Between a mower's hub motor and its rubber-like tyre sits this rim, which passes on up to 14 N m and a knock of 213 N in wet grass and mud. With z outward from the motor's split face, the motor drum is 155 mm across and offers a flange of 88 mm radius at z 8 with six M4 threads on an 83 mm radius. The tyre spans z −1.5 to 53.5, grips a seat of 108.5 mm radius and has ten driving keys, 10 mm wide, at the seat's outer edge, where its lip rests at z 48.5. A cap takes five screws on a 94 mm radius, driven from the motor's side, with its seats at z 41. Each mower has two, so 120,000 are made a year.

I make a drum with one web, moulded in glass-filled polypropylene, which doesn't mind water and is stiff enough here. The web is 3 mm thick and lies on the motor's flange, held by six screws. The bore of 78 mm radius passes over the motor drum.

The tyre's seat has a wall of 2.4 to 3.4 mm, backed by fifteen radial ribs on the web. Friction might carry the torque, but mud gets in, so ten notches take the tyre's keys. At 107 mm radius 14 N m is 130 N, only 13 N for each key.

The cap's screws come from behind, so I stand five hollow towers on the web up to z 41. The screwdriver enters them from the motor's side, and no screw shows outside. The screws must therefore go in before the wheel's inner face is covered.

The model, in build123d:

```python
"""Rim."""

import math
from build123d import *

SKIN = 2.5  # thickness of the towers' ends, which the cap's screws clamp
WALL = 3  # thickness of the web
DRAFT = 1  # degrees
SMALL = dict(boss=6.5, pilot=2.3, clear=3.2, well=7.5)
TYRE_IN, TYRE_OUT = 212.5, 267.5
MOTOR_X = 214
DRUM_R = 73
MOTOR_FLANGE = 8
MOTOR_BOLTS_R = 83
RIM_R = 108.5
CAP_SCREWS_R, CAP_SEAT_Z = 94, 41
LIP_FOOT = 5


def slope(degrees):
    return math.tan(math.radians(degrees))


def polar(radius, count, first=0):
    return [(radius * math.cos(math.radians(first + 360 * k / count)), radius * math.sin(math.radians(first + 360 * k / count))) for k in range(count)]


def pin(d, z0, z1, at=(0, 0)):
    return Solid.make_cylinder(d / 2, abs(z1 - z0), Plane((at[0], at[1], min(z0, z1))))


def boss(d, root, tip, at=(0, 0), draft=DRAFT):
    """A drafted round, d across at its tip."""
    radii = (d / 2 + abs(tip - root) * slope(draft), d / 2)
    return Solid.make_cone(*radii[:: 1 if tip > root else -1], abs(tip - root), Plane((at[0], at[1], min(root, tip))))


def pins(d, z0, z1, places):
    return [pin(d, z0, z1, at) for at in places]


def bosses(d, root, tip, places, draft=DRAFT):
    return [boss(d, root, tip, at, draft) for at in places]


def outline(points, r=0.0, plane=Plane.XY):
    with BuildSketch() as sketch:
        turn = sum(a[0] * b[1] - a[1] * b[0] for a, b in zip(points, [*points[1:], points[0]]))
        Polygon(*(points if turn > 0 else points[::-1]), align=None)
        if r:
            fillet(sketch.vertices(), r)
    return plane * sketch.face()


def oblong(x0, x1, y0, y1, grow=0.0):
    return [(min(x0, x1) - grow, min(y0, y1) - grow), (max(x0, x1) + grow, min(y0, y1) - grow), (max(x0, x1) + grow, max(y0, y1) + grow),
            (min(x0, x1) - grow, max(y0, y1) + grow)]


def ruled(*faces):
    return Solid.make_loft([face.outer_wire() for face in faces], ruled=True)


def pad(x0, x1, y0, y1, root, tip, r=0.0, draft=DRAFT):
    """A drafted block with rounded corners, of the given size at its tip."""
    grow = abs(tip - root) * slope(draft)
    return ruled(outline(oblong(x0, x1, y0, y1, grow), r and r + grow, Plane.XY.offset(root)), outline(oblong(x0, x1, y0, y1), r, Plane.XY.offset(tip)))


def rib(a, b, root, tip, thick=1.8):
    length, angle = math.dist(a, b), math.degrees(math.atan2(b[1] - a[1], b[0] - a[0]))
    return Pos(a[0], a[1]) * Rot(Z=angle) * pad(0, length, -thick / 2, thick / 2, root, tip, draft=0.6)


def tyre_keys(grow):
    top = TYRE_OUT - MOTOR_X - LIP_FOOT + 1
    foot = top - 6 - 2 * grow
    return [Rot(Z=36 * k + 9) * pad(RIM_R - 5, RIM_R + 1.5, -5 - grow, 5 + grow, top, foot, draft=3) for k in range(10)]


inner, outer, web = TYRE_IN - MOTOR_X + 0.5, TYRE_OUT - MOTOR_X - LIP_FOOT, MOTOR_FLANGE
towers = polar(CAP_SCREWS_R, 5, 63)
with BuildPart() as part:
    with BuildSketch(Plane.XZ):
        Polygon((RIM_R + 0.6, inner), (RIM_R, outer), (RIM_R - 2.4, outer), (RIM_R - 2.9, web + WALL), (DRUM_R + 5, web + WALL), (DRUM_R + 5, web),
                (RIM_R - 2.6, web), (RIM_R - 2.4, inner), align=None)
    revolve(axis=Axis.Z)
    add(bosses(12, web + WALL, CAP_SEAT_Z, towers) + [Rot(Z=18 * k + 9) * rib((89, 0), (RIM_R - 1.5, 0), web + 1, outer - 14) for k in range(20) if k % 4 != 3])
    add(bosses(SMALL["well"], web - 1, CAP_SEAT_Z - SKIN, towers) + tyre_keys(0.05), mode=Mode.SUBTRACT)
    add(pins(SMALL["clear"], CAP_SEAT_Z - 4, CAP_SEAT_Z + 1, towers) + pins(4.5, web - 1, web + 4, polar(MOTOR_BOLTS_R, 6, 30)), mode=Mode.SUBTRACT)

result = part.part
```
